The thumb opens a hair curler's hot clamp through this pad, with up to 15 N anywhere on it. It sits on the clamp's steel lever, which is 1 mm thick, arched across, 34 mm above the barrel's axis at its crown, 12.6 mm wide narrowing to 10.2 mm, and ends 35 mm behind the clamp's pivot; from 19.5 mm behind the pivot forward it widens and curves down toward the barrel, to 31.4 mm above the axis at 2.5 mm behind the pivot and 27.1 mm at 6 mm ahead of it; 2.2 x 6.5 tapping screws come up through holes 25.5 and 31 mm behind the pivot and reach 5.3 mm above the lever. When the clamp has turned 23.7° the pad's rear end must land on the handle, with up to 32 N if the clamp is forced, about 56 mm behind the pivot and 13 mm above the axis, without pressing the buttons that stand 15 mm high from 41 to 50 mm behind it. The plant needs 100,000 a year.

Steel that is warmed by the barrel lies right under the thumb, so the pad is a hollow moulding in PBT with 30% glass. Its walls are 1.6 mm thick, and at the crest 5.7 mm of air, bridged by a thin rib and two bosses, separates its skin from the lever.

It is 51 mm long and 14.1 mm wide. The crest is 34.5 mm behind the pivot, where the thumb has a good lever. The rear end, at 46.5 mm, swings down onto the handle just behind the buttons and stops the clamp there. The top is gently curved both ways, and its rim is rounded by 1.4 mm.

Two 4.6 mm bosses stand on the lever and take the screws from below, so no head shows. Over their holes the skin thins to 0.8 mm at the front one and 1.4 mm at the rear one. The 1 mm rib runs along the middle of the rear half and stiffens the top. The underside is cut to the clamp's own arched surface, so the pad can't rock. All of it draws straight up and down.

The part in CadQuery (millimetres):

```python
"""Thumb pad. X runs back and Z up from a point on the barrel's axis, 19.5 mm behind the clamp's pivot."""

import cadquery as cq
from math import cos, radians, sin, sqrt, tan

DRAFT = 0.75
BARREL_R = 16
CLAMP_T, CLAMP_FLARE, CLAMP_SKIRT = 1, 0.06, -6
BLADE_END = -38
RIDGE = [(-34.6, 17.8), (-32.3, 20.1), (-30, 22.8), (-25.5, 27.1), (-17, 31.4), (-8, 33.3)]
TANG_Z = 34
TANG_FROM = 0
TANG_END = 15.5
PAD_SCREWS = (6, 11.5)
PAD_FRONT, PAD_REAR, PAD_W, PAD_EDGE = -24, 27, 14.4, 1.4
PAD_CREST, PAD_SWEEP, PAD_CROWN = (15, 41.3), 69, 60
PAD_SOLE, PAD_RISE = 31.4, 6.5  # height of the lower edge at x = 0, and its slope
PAD_WALL, PAD_BOSS, PAD_RIB = 1.6, 4.6, 1


def post(x, y, start, end, d, draft=DRAFT):
    """A round along Z, d across at its end and wider toward its start."""
    root = d / 2 + abs(end - start) * tan(radians(draft))
    return cq.Solid.makeCone(root, d / 2, abs(end - start), cq.Vector(x, y, start), cq.Vector(0, 0, end - start))


def slab(x, t, root, tip, w=40, draft=DRAFT):
    """A rib across the axis, t thick at its tip."""
    wide = t / 2 + abs(root - tip) * tan(radians(draft))
    outline = [(x - wide, root), (x + wide, root), (x + t / 2, tip), (x - t / 2, tip)]
    return cq.Workplane("XZ", origin=(0, w / 2, 0)).polyline(outline).close().extrude(w)


def arch(x, z, r, skirt):
    """The clamp's section at x: z high, and flared from the radius r that it has on the barrel."""
    w = r + (z - r) * CLAMP_FLARE
    turns = [radians(a) for a in range(0, 181, 15)]
    crown = cq.Edge.makeSpline(
        [cq.Vector(x, -w * cos(a), z * sin(a)) for a in turns],
        tangents=[cq.Vector(0, 0, z), cq.Vector(0, 0, -z)],
        parameters=turns,
        scale=False,
    )
    foot = [cq.Vector(x, w, 0), cq.Vector(x, w, skirt), cq.Vector(x, -w, skirt), cq.Vector(x, -w, 0)]
    return cq.Wire.assembleEdges([crown, *(cq.Edge.makeLine(a, b) for a, b in zip(foot, foot[1:]))])


def hood():
    """All that lies below the clamp's outer face."""
    r, end = BARREL_R + CLAMP_T, TANG_END + 2
    rise = cq.Edge.makeSpline(
        [cq.Vector(*p) for p in [(BLADE_END, r), *RIDGE, (TANG_FROM, TANG_Z)]],
        tangents=[cq.Vector(1, 0), cq.Vector(1, 0)],
        scale=False,
    )
    tang = cq.Edge.makeLine(cq.Vector(TANG_FROM, TANG_Z), cq.Vector(end, TANG_Z))
    ridge = cq.Wire.assembleEdges([rise, tang])
    places = [ridge.positionAt(k / 36) for k in range(37)]
    blade = [cq.Vector(BLADE_END - back, r) for back in (84, 70, 56, 42, 30, 21, 15, 10.5, 7, 4.2, 2)]
    return cq.Solid.makeLoft([arch(p.x, p.y, r, CLAMP_SKIRT) for p in blade + places])


def pad_plan(under):
    half, corner = PAD_W / 2 - under, PAD_REAR - 2.2 - under
    nose_x, nose_y = PAD_FRONT + 1.2 + under, half - 2.7
    nose = [cq.Vector(nose_x, s * nose_y) for s in (1, -1)]
    side = [cq.Vector(0, s * half) for s in (1, -1)]
    rear = [cq.Vector(corner, s * half) for s in (1, -1)]
    outline = cq.Wire.assembleEdges(
        [
            cq.Edge.makeThreePointArc(nose[1], cq.Vector(PAD_FRONT + under, 0), nose[0]),
            cq.Edge.makeTangentArc(side[0], cq.Vector(-1, 0), nose[0]),
            cq.Edge.makeLine(side[0], rear[0]),
            cq.Edge.makeThreePointArc(rear[0], cq.Vector(PAD_REAR - under, 0), rear[1]),
            cq.Edge.makeLine(rear[1], side[1]),
            cq.Edge.makeTangentArc(side[1], cq.Vector(-1, 0), nose[1]),
        ]
    )
    plan = cq.Face.makeFromWires(outline)
    corners = [v for v in plan.Vertices() if abs(v.X) > 1 and abs(v.Y) > 1]
    return plan.fillet2D(2.6 - under, corners).outerWire()


def pad_form(under=0):
    """The thumb pad's outer form, or the room under it, down to below its lower edge."""
    x, crest = PAD_CREST
    axis_z = crest - PAD_SWEEP
    shoulder = crest - PAD_CROWN + sqrt((PAD_CROWN - under) ** 2 - 10**2)
    crown = (
        cq.Workplane("YZ", origin=(x, 0, 0))
        .moveTo(-10, crest - 30)
        .lineTo(10, crest - 30)
        .lineTo(10, shoulder)
        .threePointArc((0, crest - under), (-10, shoulder))
        .close()
        .revolve(360, (0, axis_z), (1, axis_z))
        .rotate((x, 0, axis_z), (x, 1, axis_z), 180)
    )
    plans = [pad_plan(under + lean).moved(cq.Location(cq.Vector(0, 0, z))) for z, lean in ((24, 0), (44, 0.35))]
    form = cq.Workplane(obj=cq.Solid.makeLoft(plans, True)).intersect(crown)
    if not under:
        form = form.faces(">Z").edges().fillet(PAD_EDGE)
    return form


PAD_PARTING = cq.Plane(
    origin=(0, 0, PAD_SOLE),
    xDir=(cos(radians(PAD_RISE)), 0, sin(radians(PAD_RISE))),
    normal=(-sin(radians(PAD_RISE)), 0, cos(radians(PAD_RISE))),
)


def pad_room():
    rib = (
        slab(0, PAD_RIB, PAD_CREST[1], TANG_Z - 0.2, PAD_REAR)
        .rotate((0, 0, 0), (0, 0, 1), 90)
        .translate((PAD_REAR / 2, 0, 0))
    )
    room = pad_form(PAD_WALL).cut(rib)
    for x in PAD_SCREWS:
        room = room.cut(post(x, 0, PAD_CREST[1], TANG_Z - 2, PAD_BOSS))
        room = room.union(post(x, 0, 26, TANG_Z + 5.8, 1.82, 0.3))
    return room


above = cq.Workplane(PAD_PARTING).box(100, 40, 40, centered=(True, True, False))
pad = pad_form().intersect(above).cut(pad_room()).cut(hood())

result = pad
```
